A bundle of motor leads loops across a robot's elbow joint and twists as the joint turns. On the elbow's side its end must be held still.

- Measured from the joint's axis, the bundle passes at 152 mm forward and 152 mm up, parallel to the axis.
- A rubber grommet grips it. The grommet snaps into a round hole of 56 mm and has a groove 3 mm wide.
- Two posts, 16 mm across, end in one plane square to the axis, at 208 forward and 180 up, and at 180 forward and 208 up. M8 screws pass through them into the elbow.
- The loop shakes with the arm: allow 50 N in any direction at the grommet.
- Mist and chips; 300 a year.

Everything lies in one plane, so this is a flat piece of sheet, laser-cut. The grommet's groove asks for 3 mm.

The outline is a band round three circles: 36 mm radius about the grommet's hole, which leaves a ring 8 mm wide, and 12 mm about each screw. It widens toward the grommet and has no inner corners where a crack could start.

The grommet hangs 59 mm from the line of the screws. There the plate is about 64 mm wide, less two 9 mm holes. 50 N x 59 mm over 46 x 3² / 6 mm³ gives 43 MPa, far below what S235 takes, so it needs no fold to stiffen it. Steel costs least here, and the piece is small enough for its weight not to matter. Powder coating keeps off rust.

CAD program (build123d, mm):

```python
"""Harness holder. The origin is on the joint's axis, in the plane of the posts' ends: x forward, y down, z away from the elbow."""

import math
from functools import cache
from typing import NamedTuple
from build123d import *

PITCH = {3: 0.5, 4: 0.7, 5: 0.8, 6: 1, 8: 1.25, 10: 1.5, 12: 1.75, 16: 2, 20: 2.5}
TAP_DRILL = {3: 2.5, 4: 3.3, 5: 4.2, 6: 5, 8: 6.8, 10: 8.5, 12: 10.2, 16: 14, 20: 17.5}
CLEARANCE = {3: 3.4, 4: 4.5, 5: 5.5, 6: 6.6, 8: 9, 10: 11, 12: 13.5, 16: 18, 20: 22}
COUNTERBORE = {4: 8, 5: 10, 6: 11, 8: 15, 10: 18, 12: 20, 20: 40}
DRILL_POINT = 140
FLIP = Rot(180, 0, 0)


def top(z, x=0, y=0):
    return Plane((x, y, z), x_dir=(1, 0, 0), z_dir=(0, 0, 1))


def polar(radius, angle):
    return radius * math.cos(math.radians(angle)), radius * math.sin(math.radians(angle))


def rise(run, angle):
    return run * math.tan(math.radians(angle))


class Holes(NamedTuple):
    """Holes at points of a face that looks out of the metal. kind: drill, flat, tap or ream; sink: a counterbore's diameter and depth."""
    face: Plane
    points: list
    d: float
    depth: float
    kind: str = "drill"
    sink: tuple = ()

    @property
    def drill_d(self):
        return {"tap": TAP_DRILL.get(self.d), "ream": round(self.d) - (0.2 if self.d < 13 else 0.5)}.get(self.kind, self.d)

    @property
    def drill_depth(self):
        return self.depth + {"tap": 2 * PITCH.get(self.d, 0), "ream": 1}.get(self.kind, 0)

    @property
    def places(self):
        return [self.face.location * Pos(*point) for point in self.points]

    def moved(self, place):
        return self._replace(face=Plane(place * self.face.location))

    def within(self, place):
        return self.moved(place.inverse())

    @property
    def mate(self):
        """Dowel holes as the piece that lies on the face has them."""
        return Holes(Plane(self.face.location * FLIP), [(x, -y) for x, y in self.points], self.d, self.depth + 0.5, self.kind)

    def reversed(self, thick):
        """Through holes as seen from the other side of a wall, as far as their counterbores."""
        return Holes(Plane(self.face.offset(-thick).location * FLIP), [(x, -y) for x, y in self.points], self.d, thick + 0.5 - (self.sink[1] if self.sink else 0))


class Bolts(NamedTuple):
    """Screws at points of a face: through grip (sunk by sink) into the piece below."""
    face: Plane
    points: list
    size: int
    length: int
    grip: float
    sink: float = 0

    @property
    def clear(self):
        return Holes(self.face, self.points, CLEARANCE[self.size], self.grip + 0.5, sink=(COUNTERBORE[self.size], self.sink) if self.sink else ())

    @property
    def tapped(self):
        engaged = self.length + self.sink - self.grip
        return Holes(self.face.offset(-self.grip), self.points, self.size, engaged + 2 * PITCH[self.size], "tap")

    @property
    def places(self):
        return [self.face.location * Pos(*point, -self.sink) for point in self.points]

    def passing(self, sheet):
        """Clear holes in a sheet below, where a nut takes the screw."""
        return Holes(self.face.offset(-self.grip), self.points, CLEARANCE[self.size], sheet)

    def moved(self, place):
        return self._replace(face=Plane(place * self.face.location))


@cache
def spun(points):
    """The solid that an outline of (r, z) gives about z."""
    with BuildPart() as solid:
        with BuildSketch(Plane.XZ):
            Polygon(*points, align=None)
        revolve(axis=Axis.Z)
    return solid.part


def drill(*sets):
    for holes in sets:
        r, core = holes.d / 2, holes.drill_d / 2
        tip = 0 if holes.kind == "flat" else rise(core, 90 - DRILL_POINT / 2)
        mouth = [(holes.sink[0] / 2, 0), (holes.sink[0] / 2, -holes.sink[1]), (r, -holes.sink[1])] if holes.sink else [(r, 0)]
        below = [(core, -holes.depth), (core, -holes.drill_depth)] if core < r else []
        tool = spun(((0, 0), *mouth, (r, -holes.depth), *below, (0, -holes.drill_depth - tip)))
        add([place * tool for place in holes.places], mode=Mode.SUBTRACT)


def tangents(circles):
    """For circles (x, y, r) in anticlockwise order: the straight from each to the next, and its outward angle."""
    for (x0, y0, r0), (x1, y1, r1) in zip(circles, circles[1:] + circles[:1]):
        out = math.degrees(math.atan2(y1 - y0, x1 - x0) - math.acos((r0 - r1) / math.hypot(x1 - x0, y1 - y0)))
        u, v = polar(1, out)
        yield (x0 + r0 * u, y0 + r0 * v), (x1 + r1 * u, y1 + r1 * v), out


def hull(circles, face=Plane.XY):
    """The outline that a band makes round circles (x, y, r)."""
    runs, edges = list(tangents(circles)), []
    for (x, y, r), (_, a, before), (b, c, after) in zip(circles, runs[-1:] + runs, runs):
        u, v = polar(r, before + (after - before) % 360 / 2)
        edges += [Edge.make_three_point_arc(a, (x + u, y + v), b), Edge.make_line(b, c)]
    return face.location * Face(Wire(edges))


def flat_piece(outline, thick, *holes):
    with BuildPart() as piece:
        extrude(outline, amount=thick)
        drill(*holes)
    return piece.part


HUB_COVER_THICK, HARNESS_HOLE = 3, 56  # the sheet's thickness; the grommet's hole
CROSSING = 152  # how far forward of the joint's axis the bundle passes, and how far above it
POST_LONG = 78
HOLDER_BOLTS = Bolts(top(HUB_COVER_THICK), [(208, -180), (180, -208)], 8, 95, POST_LONG + HUB_COVER_THICK)
HOLDER_EYE = Holes(top(HUB_COVER_THICK), [(CROSSING, -CROSSING)], HARNESS_HOLE, HUB_COVER_THICK)
HOLDER = [(*HOLDER_EYE.points[0], 36), *[(*at, 12) for at in HOLDER_BOLTS.points[::-1]]]


def only(holes, thick):
    """Through the first sheet alone."""
    return holes._replace(depth=thick)


result = flat_piece(hull(HOLDER), HUB_COVER_THICK, only(HOLDER_BOLTS.clear, HUB_COVER_THICK), HOLDER_EYE)
```
